This part is the round side wall of the hood on a lamp tower. It hides the upper lamp sockets and wiring, and comes off with the lid for every lamp change. Datum: the tower's axis and the underside of the cap's floor.

- Inside: the floor and a plate above it, both 266 mm across.
- Outside: the lid's rim hangs round the wall, with an inner radius of 137.8 mm.
- Top: the wall is welded to the lid's underside, a cone that falls outward at 35.3 degrees and lies 68.5 mm above the datum at a radius of 136 mm. The lid is aluminium. Six air slots in the cone reach out to a radius of 135 mm, and leave six lands between them, each about 48 mm long at the wall.
- Bottom: motion sensors look out and down from lenses 4 mm below the datum. Nothing may hang into their view.
- Hands grip it; 100 N sideways at most.
- UV, disinfectant, 300 a year.

Between plates of 133 mm radius and a rim at 137.8 there is room for a thin ring and little else. I make it 272 mm across outside, from 1.52 mm sheet: about 1.5 mm clear of the plates, so the hood lifts off without scraping, and 1.8 mm inside the rim.

The sheet is aluminium 5052-H32, which rolls and welds well and joins the aluminium lid. UV leaves it unharmed.

A plain cylinder needs no mandrel: a laser-cut strip about 850 mm long is rolled to a ring and closed by one seam. The seam is welded from inside, so the outside needs little dressing before powder coating.

The ring is 68.5 mm high. Its top meets the lid's cone at the outer edge, where it is welded from inside as well, with a stitch on each of the six lands between the lid's slots. Its bottom ends level with the cap's floor, above the lenses, and leaves their view free. Left square, the lower edge would be sharp: both its corners are broken by 0.3 mm before coating, as hands hold it at every lamp change.

CAD program (FreeCAD, mm):

```python
"""Cap drum. A rolled ring with one seam, welded from inside; welded to the lid, it makes the hood."""

import math
import FreeCAD as App
import Part
from FreeCAD import Vector


def cos(degrees):
    return math.cos(math.radians(degrees))


def tan(degrees):
    return math.tan(math.radians(degrees))


THIN = 1.52
THICK = 4.76
BAND_Z = 230
COLUMN_H = 1177
TOWER_SPACER = 18
LAMP_PLATE_Z = BAND_Z + TOWER_SPACER
COLUMN_Z = LAMP_PLATE_Z + THICK
DRUM_Z = COLUMN_Z + COLUMN_H
DRUM_R = 136
SEAM_ARC = 0.1
EDGE_BREAK = 0.3  # hands hold the lower edge: both its corners are broken before coating
LID_TOP = 1531
LID_PROFILE = [(0, 0), (97, 0), (117, -15), (122, -21), (146, -38), (139, -47)]
EAVE = LID_PROFILE[3]
EAVE_SLOPE = math.degrees(Vector(1, 0, 0).getAngle(Vector(*LID_PROFILE[4]) - Vector(*LID_PROFILE[3])))
DRUM_H = LID_TOP + EAVE[1] - (DRUM_R - EAVE[0]) * tan(EAVE_SLOPE) - THIN / cos(EAVE_SLOPE) - DRUM_Z  # the drum reaches up to the lid's underside

section = Part.Face(Part.makePolygon([
    Vector(DRUM_R - THIN + EDGE_BREAK, 0, 0),
    Vector(DRUM_R - EDGE_BREAK, 0, 0),
    Vector(DRUM_R, 0, EDGE_BREAK),
    Vector(DRUM_R, 0, DRUM_H),
    Vector(DRUM_R - THIN, 0, DRUM_H),
    Vector(DRUM_R - THIN, 0, EDGE_BREAK),
    Vector(DRUM_R - THIN + EDGE_BREAK, 0, 0),
]))
drum = section.revolve(Vector(0, 0, 0), Vector(0, 0, 1), 360 - SEAM_ARC)

result = drum
Part.show(result)
```
